Lower body of a 190 g folding quadcopter. Datum: centreline at ground level, midway between the rotors; x left, y aft, z up, in mm.
- Four arms turn on vertical axes at (±26.5, -44) and (±28.5, 37). Their eyes are 11 across, bored 4.6, with undersides at z = 34.7 and 60.7.
- The canopy brings a 4.4 post down on each axis, to z = 37.9 and 63.9, ending in a 2.8 x 0.8 spigot.
- A battery 33.6 wide and 21 high slides in from the tail, climbing 22° toward the nose. Its lower edge enters at y = 28.7, z = 16. Its latch, on top, needs an edge to catch. Its end cap, which reaches from 1 below the battery's lower edge to 22.8 above it, stays outside.
- An inner frame is screwed down at (±6, -46.5, 43) and (±13.5, 41.5, 49).
- A downward camera needs an 18 x 24 opening at y = -28. Its cover is screwed on from below at (±13.5, -28).
- A nose mask is screwed on from below at (±11, -52.5); its lugs stand at z = 39.5.
- A bow of spring strip, 0.5 x 3.5, clicks into the eyes of both front arms. Its back lies in slots at (±15.3, -36.8), from z = 37.6 up, and presses there with up to 13 N.
- A power button, 7 x 3, is pressed forward through the tail at x = 0, z = 60.5, half in the hull and half in the canopy.
- The canopy's flanks bulge into hollow panels for the hand, which need closing from below. In each stands an infrared LED, 4.5 wide, 5.7 high and 1.5 thick, with its face at x = ±20.2, its middle at y = -15.8 and its foot at z = 36.5.
- Front legs touch the ground at y = -83; the tail needs its own support.
- Each motor lifts up to 0.9 N, at most 74 from its pivot.
- 60,000 a year.

The hull ties four hinges, a battery bay and the landing support together, so I mould it in one piece in ABS with 1.4 mm walls. It parts along its rim and draws downward; the slanted battery mouth is a shut-off between the mould halves.

Under each arm a hollow cheek carries a 6.7 mm boss for the eye to stand on, braced by crossed ribs. From it rises the lower half of the pivot, 4.4 mm thick, with a socket for the canopy's spigot. A screw from below runs through it and draws the halves together, so the post is held at both ends against the 0.9 N x 74 mm = 67 N·mm from the motor.

The battery slides on two rails at x = ±12.5, and kerbs beside it steer it in from the mouth. The mouth's 1.4 mm wall is the edge that the latch catches.

Two fins, 2.6 mm thick, are the tail's feet. They end at z = 6.3, so the aircraft rests about 3° tail-low.

The model, in build123d:

```python
"""Hull."""

import math
from dataclasses import dataclass
from functools import cache
from build123d import *

WALL = 1.1
HULL_WALL = 1.4
LID = 1.2
DRAFT, PIN_DRAFT = 1.0, 0.6
LEAD_IN = 0.3
FIT = 0.2
BIG_PILOT = 1.3
BIG_HOLE = 1.9
BIG_BOSS = 3.8
BIG_WELL = 3.7
SEAT, PILOT_DEPTH = 1.2, 0.6  # plastic under a shell screw's head; how far a boss enters its socket
TAIL_Y, TAIL_LEAN = 50.5, 14.5
CHIN_TOP = 39.5
BELLY_Z, BILGE_R, TUB_HALF, TUB_FRONT = 28, 5.5, 20.8, -53.5
TUB_RAKE = [(-13, BELLY_Z), (-6, 30), (60, 59.5)]
KEEL_HALF, KEEL_Z, KEEL_FLARE, KEEL_FLOOR = 19.3, 14, 2, 2.4
CHIN_Y, CHIN_HALF, CHIN_Z, CHIN_R = -57, 17.5, 29.3, 3
FOOT, FOOT_X, FOOT_THICK = [(12.5, 20.5), (16.6, 7.4), (18.5, 6.3), (24.5, 6.3), (25.8, 8.5), (26.5, 15.5)], 17.6, 2.6
MASK_SCREW = (11, -52.5)
BELLY_WINDOW = (18, 24)
BELLY_Y = -28
BELLY_SCREW_X = 13.5
RAIL_X, KERB = 12.5, (4, 40)  # the cartridge's rails; height and length of the kerbs that steer it from the mouth on
LEDGE, LEDGE_Z = [(20, -31), (22.7, -31), (22.7, -19.4), (21.5, -16.9), (20, -13.8)], 33.2  # closes the flank panel from below
RIM_LIP, RIM_LIP_HIGH = (20.37, -27.5, -9), 2  # outer face, from and to y: it stands inside the canopy's rim
EMITTER = (4.5, 5.7, 1.5)
EMITTER_X = 20.2
EMITTER_Y = -15.8


@dataclass(frozen=True)
class Hinge:
    pivot: tuple  # on the left flank, at the top of the lower cheek
    aft: int  # 1: the open arm points aft, -1: forward
    sweep: float  # of the open arm from athwartships
    length: float  # pivot to rotor axis, along the arm
    offset: float  # and across it
    kink: float
    ramp: tuple  # where the arm deepens
    fold: float  # until the motor or its pod lies on the flank
    roof: float  # slope of the upper cheek
    relief: tuple  # ornament on the canopy, not used here
    plate: float  # likewise


FRONT = Hinge((26.5, -44, 34.5), -1, 30, 70.7, 5.4, 10.5, (14, 22), 121.6, 8, (0, -0.6), 0.5)
REAR = Hinge((28.5, 37, 60.5), 1, 35.5, 73.3, 5.5, 23, (23.5, 30), 127.4, 24, (1.4, -2.4), 0)
HINGES = (FRONT, REAR)
CHEEK = [(6, -5.2), (6, 6), (5, 7.1), (-15, 12.2), (-15, -24), (5.4, -6.6)]
CHEEK_UNDER = 4.2
UNDER_BLEND = 6
ARM_ROOT = 6.5
ARM_PLAY = 0.2
ARM_TOP = ARM_ROOT + ARM_PLAY
EYE_R, POST, POST_SPLIT, SLEEVE, END_PLAY = 5.5, 4.4, 3.4, 6.7, 0.1
PIVOT_SEAT = -2.4
POST_SPIGOT = (2.8, 0.8)  # the upper half of a post enters the lower, and so locates the canopy
WIRE_GAP_TOP = -3.7
BOW_THICK, BOW_WIDTH, BOW_R, BOW_REACH, BOW_FLANK, BOW_NOSE, BOW_SLANT = 0.5, 3.5, 2, 7.5, 3.3, 40, 4
BOW_POST = 11.2
BOW_SLOT = 0.9
BOW_Z = ARM_TOP + WIRE_GAP_TOP + 0.1
BOW_POST_WIDE = 2.6
BOW_POST_WALL = 2.8
NOTCH_SEATED = 0.66
BATTERY_AT, BATTERY_RISE = (0, 28.7, 16), 22
PACK_HALF = 16.8
PACK_HIGH = 21
PACK_PLAY = 0.3
CAP_TOP = 22.8
CHASSIS_SCREWS = [(6, -46.5, 43), (-6, -46.5, 43), (13.5, 41.5, 49), (-13.5, 41.5, 49)]
BUTTON = (7, 3)
BUTTON_Y = 46.3
BUTTON_PLAY = 0.1
RIM_LIP_Z = FRONT.pivot[2] + RIM_LIP_HIGH
HULL_SEAM = [(-11, FRONT.pivot[2]), (-8.7, 44.6), (0.3, 59.8), (3, 64.8), (14, 64), (18.5, REAR.pivot[2])]
BATTERY = Pos(BATTERY_AT) * Rot(-BATTERY_RISE, 0, 0)
CUT = Mode.SUBTRACT


def tan(angle):
    return math.tan(math.radians(angle))


def polar(radius, angle):
    return radius * math.cos(math.radians(angle)), radius * math.sin(math.radians(angle))


def both(shape):
    """A feature of the left side and its twin on the right."""
    return [shape, shape.mirror(Plane.YZ)]


def outline(points, inset=0.0, corner=0.0):
    with BuildSketch() as sketch:
        with BuildLine():
            Polyline(*points, close=True)
        make_face()
        if inset:
            offset(amount=-inset, kind=Kind.INTERSECTION)
        if corner:
            fillet(sketch.vertices(), corner)
    return sketch.face()


def across(points, x0=-60, x1=60, inset=0.0):
    """A side profile (y, z), extruded from x0 to x1."""
    return Solid.extrude(Plane.YZ.offset(x0) * outline(points, inset), (x1 - x0, 0, 0))


def across_y(points, y0, y1):
    """A front profile (x, z), extruded from y0 to y1."""
    return Solid.extrude(Plane.XZ.offset(-y0) * outline(points), (0, y1 - y0, 0))


def block(x0, x1, y0, y1, z0, z1):
    return Solid.make_box(x1 - x0, y1 - y0, z1 - z0, Plane((x0, y0, z0)))


def peg(root, tip, d, draft=PIN_DRAFT):
    """A boss or core pin: d across at its tip, thicker toward its root."""
    way = Vector(tip) - Vector(root)
    if not draft:
        return Solid.make_cylinder(d / 2, way.length, Plane(root, z_dir=way))
    return Solid.make_cone(d / 2 + way.length * tan(draft), d / 2, way.length, Plane(root, z_dir=way))


def bore(start, end, d):
    return peg(start, end, d, 0)


def pilot(mouth, floor, d):
    """A cored hole for a tapping screw: d across halfway down."""
    return peg(mouth, floor, d - (Vector(floor) - Vector(mouth)).length * tan(DRAFT), DRAFT)


def pad(x, y, wide, long, root, tip, corner=0.0, draft=PIN_DRAFT, on=Plane.XY):
    """A rib or pocket: wide x long at its tip, larger toward its root."""
    grow = abs(tip - root) * tan(draft)
    with BuildPart() as part:
        for level, more in ((root, grow), (tip, 0)):
            with BuildSketch(on.offset(level)), Locations((x, y)):
                if corner:
                    RectangleRounded(wide + 2 * more, long + 2 * more, corner + more)
                else:
                    Rectangle(wide + 2 * more, long + 2 * more)
        loft(ruled=True)
    return part.solid()


def faceted(facets, inset=0.0):
    """What lies behind all facets (point, outward normal), each moved in by inset."""
    solid = block(-130, 130, -130, 130, -130, 130)
    for point, normal in facets:
        solid = solid.split(Plane(Vector(point) - Vector(normal).normalized() * inset, z_dir=normal), keep=Keep.BOTTOM)
    return solid


def flanks(point, normal):
    return [(point, normal), ((-point[0], *point[1:]), (-normal[0], *normal[1:]))]


def in_battery(x, y, z):
    return tuple((BATTERY * Pos(x, y, z)).position)


def at_hinge(shape, hinge):
    """A feature drawn about the pivot (x outward, y toward the open stop), on both flanks."""
    return both((shape if hinge.aft > 0 else shape.mirror(Plane.XZ)).moved(Pos(hinge.pivot)))


FACING_NOSE = Plane((0, 0, 0), x_dir=(1, 0, 0), z_dir=(0, -1, 0))  # sketch (x, z); offsets run forward
INTO_BAY, UP_BAY = (0, *polar(-1, -BATTERY_RISE)), (0, *polar(1, 90 - BATTERY_RISE))


@cache
def below_seam():
    """All that lies under the seam between canopy and hull."""
    return across([(-120, -20), (-120, FRONT.pivot[2]), *HULL_SEAM, (120, REAR.pivot[2]), (120, -20)], -100, 100)


def lower_cheek(hinge, inset=0.0):
    facets = [((CHEEK[0][0], 0, -CHEEK_UNDER), (0.11, 0, -1)), ((-11 - inset, 0, 0), (-1, 0, -0.03)), ((-4, -12, -CHEEK_UNDER - 1), (0.11, -0.7, -1))]
    with BuildPart() as part:
        extrude(Plane.XY.offset(1 + inset) * outline(CHEEK, inset * (1 - tan(1.5))), 9, dir=(0, 0, -1), taper=1.5)
        add(faceted(facets, inset), mode=Mode.INTERSECT)
    return part.solid()


def cheek_roots(edges):
    """The upright edges in which the rear cheeks' fronts meet the flanks."""
    return [e for e in edges if 15 < e.center().Y < 21 and e.center().Z > REAR.pivot[2] - 2 and abs((e @ 0).Z - (e @ 1).Z) > 2.5 and abs((e @ 0).Y - (e @ 1).Y) < 5]


def button_window():
    """Half in the hull and half in the canopy"""
    return pad(0, REAR.pivot[2], BUTTON[0] + 2 * BUTTON_PLAY, BUTTON[1] + 2 * BUTTON_PLAY, -45, -53, 1.3, 0, FACING_NOSE)


def button_guide(x, root, tip):
    """A rib inside the tail that guides the button"""
    return pad(x, BUTTON_Y + 1.6, HULL_WALL, 3.1, root, tip, draft=0.5)


def on_hinges(feature):
    return [twin for hinge in HINGES for twin in at_hinge(feature(hinge), hinge)]


def bow_line(hinge):
    """Corners of the middle of a bow's left half, from the kink of its back to the end of its nose; the pivots lie on y = 0."""
    tip = hinge.pivot[0] - EYE_R + NOTCH_SEATED - BOW_THICK / 2 + (BOW_R + BOW_THICK / 2) * (1 / math.cos(math.radians(BOW_NOSE)) - 1)
    along, back = polar(BOW_FLANK, BOW_NOSE)
    return [(0, (tip - back) * tan(BOW_SLANT) - BOW_REACH), (tip - back, -BOW_REACH), (tip - back, -along), (tip, 0), (tip - back, along)]


def bow_place(hinge):
    return Pos(0, hinge.pivot[1], hinge.pivot[2] + BOW_Z) * Rot(0, 0, 90 - 90 * hinge.aft)


def on_bow(hinge, x):
    """A place on the bow's back, on the aircraft's left: y toward the noses."""
    x *= hinge.aft
    return bow_place(hinge) * Pos(x, bow_line(hinge)[0][1] - abs(x) * tan(BOW_SLANT)) * Rot(0, 0, -hinge.aft * BOW_SLANT)


def bow_post(hinge, foot):
    """Slotted post: the bow's back bears on one wall, and is free to slide along it"""
    with BuildPart() as part:
        add(pad(0, (BOW_THICK - BOW_SLOT) / 2, BOW_POST_WIDE, BOW_SLOT + 2 * BOW_POST_WALL, foot - hinge.pivot[2] - BOW_Z, BOW_WIDTH, 0.5))
        add(block(-2, 2, BOW_THICK / 2 - BOW_SLOT, BOW_THICK / 2, 0, 5), mode=CUT)
        chamfer([e for e in part.edges().group_by(Axis.Z)[-1] if abs(e.center().Y) < BOW_SLOT], LEAD_IN)
    return part.solid().moved(on_bow(hinge, hinge.pivot[0] - BOW_POST))


@cache
def hull_body(inset=0.0):
    """Tub, chin, battery keel and lower cheeks as a solid; with an inset, the room inside."""
    seam, top = FRONT.pivot[2], 70 + inset
    bow, tail = ((0, TUB_FRONT, seam), (0, -1, -tan(DRAFT))), ((0, TAIL_Y, REAR.pivot[2]), (0, 1, -tan(TAIL_LEAN)))
    keel = [*flanks((KEEL_HALF, 0, KEEL_Z), (1, 0, -tan(KEEL_FLARE))), ((0, 0, top + inset), (0, 0, 1))]
    rake = [((0, *a), (0, b[1] - a[1], a[0] - b[0])) for a, b in zip(TUB_RAKE, TUB_RAKE[1:])]
    low, high = TUB_HALF - inset - (seam - BELLY_Z - inset) * tan(PIN_DRAFT), TUB_HALF - inset + (top - seam) * tan(PIN_DRAFT)
    with BuildPart() as part:
        with BuildSketch(FACING_NOSE) as section:
            Polygon((-low, BELLY_Z + inset), (low, BELLY_Z + inset), (high, top), (-high, top), align=None)
            fillet(section.vertices().group_by(Axis.Y)[0], BILGE_R - inset)
        extrude(amount=60, both=True)
        add(faceted([bow, tail, *rake], inset), mode=Mode.INTERSECT)
        tunnel = faceted([*keel, (in_battery(0, 0, -KEEL_FLOOR), -Vector(UP_BAY)), (in_battery(0, -0.1, 0), -Vector(INTO_BAY)), ((0, -25, 0), (0, -1, 0))], inset)
        stern = faceted([*keel, (in_battery(0, 0, CAP_TOP + PACK_PLAY), -Vector(UP_BAY)), tail, ((0, 20, 0), (0, -1, 0))], inset)
        chin = pad(0, CHIN_Y + 6, 2 * (CHIN_HALF - inset), 12 - 2 * inset, CHIN_TOP + 1 + inset, CHIN_Z + inset, CHIN_R - inset, DRAFT)
        add([tunnel, stern, chin, *(cheek & faceted([bow], inset) for cheek in on_hinges(lambda hinge: lower_cheek(hinge, 1.1 * inset)))])
        if not inset:
            fillet(cheek_roots(part.edges()), UNDER_BLEND)
            add(both(Solid.extrude(Plane.XY.offset(LEDGE_Z) * outline(LEDGE), (0, 0, seam - LEDGE_Z))))
    return part.solid()


@cache
def hull_side():
    """All that lies under the hull's rim: the seam, and the chin that rises to the mask."""
    with BuildPart() as part:
        add(below_seam())
        add(pad(0, TUB_FRONT + HULL_WALL - 30, 2 * (TUB_HALF - 0.7), 60, 30, CHIN_TOP))
    return part.solid()


def battery_mouth():
    half = PACK_HALF + PACK_PLAY
    with BuildPart() as part:
        with BuildSketch(FACING_NOSE.offset(-0.5)):
            Polygon((-half, -0.2), (half, -0.2), (half + 0.4, PACK_HIGH + PACK_PLAY), (-half - 0.4, PACK_HIGH + PACK_PLAY), align=None)
        extrude(amount=2.5)
    return part.solid().moved(BATTERY)


def hull_wells():
    """Where the hull's screws go in from below: x, y, the level that the head bears on."""
    pivots = [(side * h.pivot[0], h.pivot[1], h.pivot[2] + PIVOT_SEAT) for h in HINGES for side in (1, -1)]
    return pivots + [(side * MASK_SCREW[0], MASK_SCREW[1], CHIN_TOP - SEAT) for side in (1, -1)]


def hinge_seat(hinge):
    """On a lower cheek: the ribbed boss that the eye stands on, and the lower half of its post"""
    with BuildPart() as part:
        add([peg((0, 0, -8), (0, 0, ARM_PLAY - END_PLAY), SLEEVE), *(pad(0, 0, wide, long, -8, -0.3) for wide, long in ((HULL_WALL, 30), (15, HULL_WALL)))])
        add(lower_cheek(hinge, WALL / 2), mode=Mode.INTERSECT)
        add(peg((0, 0, 0), (0, 0, POST_SPLIT), POST, 0.5))
        chamfer(part.edges().group_by(Axis.Z)[-1], LEAD_IN)
        add(peg((0, 0, POST_SPLIT + 0.1), (0, 0, POST_SPLIT - POST_SPIGOT[1] - 0.1), POST_SPIGOT[0] + 0.07, 8), mode=CUT)
    return part.solid()


def kerb():
    """Beside the battery, from the mouth to 40 mm inside; its top slopes in"""
    x, (high, long) = PACK_HALF + PACK_PLAY + 0.1, KERB
    section = outline([(x - 0.1, -8), (x + 0.1, high), (x + 2.6, high + 6), (x + 2.6, -8)])
    return Solid.extrude(FACING_NOSE.offset(1) * section, (0, 1 - long, 0)).moved(BATTERY)


def rim_lip():
    """The hull's wall runs on inside the canopy, and two ribs back the flank panel where the hand grips it"""
    (x, first, last), seam = RIM_LIP, FRONT.pivot[2]
    with BuildPart() as part:
        add(pad(x - LID / 2, (first + last) / 2, LID, last - first, BELLY_Z, RIM_LIP_Z, draft=0.5) & hull_body(WALL / 4))
        add([across_y([(x - 0.5, seam - 0.5), (21.55, seam - 0.5), (21.5, seam + 1), (20.9, RIM_LIP_Z), (x - 0.5, RIM_LIP_Z)], y, y + LID) for y in (-26, -22.8)])
    return part.solid()


def emitter_cradle():
    """The lip rises on each side of the LED"""
    wide, high, thick = EMITTER
    return [pad(EMITTER_X - thick / 2, EMITTER_Y + side * (wide + FIT / 2), thick, wide, BELLY_Z, RIM_LIP_Z + high / 2, draft=0.5) & hull_body(WALL / 4) for side in (1, -1)]


BELLY_BOSS = BELLY_Z + 6.6


def hull_drillings():
    """Wells and holes for the screws that go in from below"""
    return [hole for x, y, z in hull_wells() for hole in (peg((x, y, z - 11), (x, y, z), BIG_WELL), bore((x, y, z - 1), (x, y, z + 7), BIG_HOLE))]


inside = hull_body(WALL / 2)
with BuildPart() as part:
    add(hull_body())
    fin = across(FOOT, 10, 25) & faceted([((FOOT_X + side * FOOT_THICK / 2, 0, KEEL_Z), (side, 0, -tan(DRAFT))) for side in (1, -1)])
    add(both(fin))
    add([hull_body(HULL_WALL), battery_mouth()], mode=CUT)
    add(hull_side(), mode=Mode.INTERSECT)
    # the battery's rails, and the bosses for chassis, mask and belly cover
    under_pack = faceted([(in_battery(0, 0, -0.15), UP_BAY)]) & inside
    rail = pad(RAIL_X, -2, HULL_WALL, 58, 10, 42, draft=0.5) & under_pack
    posts = [peg((x, y, z - 18), (x, y, z + PILOT_DEPTH), BIG_BOSS) & inside for x, y, z in CHASSIS_SCREWS]
    posts += [pad(x, y + 3.5, 2.6, 6, z - 18, z - 1.2) & inside for x, y, z in CHASSIS_SCREWS if y > 0]
    well = (peg((*MASK_SCREW, BELLY_Z), (*MASK_SCREW, CHIN_TOP), BIG_WELL + 2 * HULL_WALL) + pad(MASK_SCREW[0], MASK_SCREW[1] - 3, 3.6, 2, BELLY_Z, CHIN_TOP)) & inside
    boss = peg((BELLY_SCREW_X, BELLY_Y, BELLY_Z + 0.5), (BELLY_SCREW_X, BELLY_Y, BELLY_BOSS), BIG_BOSS)
    guides = [button_guide(x, 44, REAR.pivot[2] + high) & inside for x, high in ((1.8, -1), (BUTTON[0] / 2 + BUTTON_PLAY + HULL_WALL / 2, 0))]
    add([twin for feature in (rail, kerb() & inside, rim_lip(), *emitter_cradle(), well, boss, bow_post(FRONT, BELLY_Z) & under_pack, *guides) for twin in both(feature)] + posts + on_hinges(hinge_seat))
    pilots = [pilot((x, y, z + 1), (x, y, z - 5.5), BIG_PILOT) for x, y, z in CHASSIS_SCREWS] + both(pilot((BELLY_SCREW_X, BELLY_Y, BELLY_Z - 1), (BELLY_SCREW_X, BELLY_Y, BELLY_BOSS - WALL), BIG_PILOT))
    add(pilots + hull_drillings() + [button_window(), pad(0, BELLY_Y, *BELLY_WINDOW, BELLY_Z - 1, BELLY_Z + 2, 2)], mode=CUT)

result = part.part
```
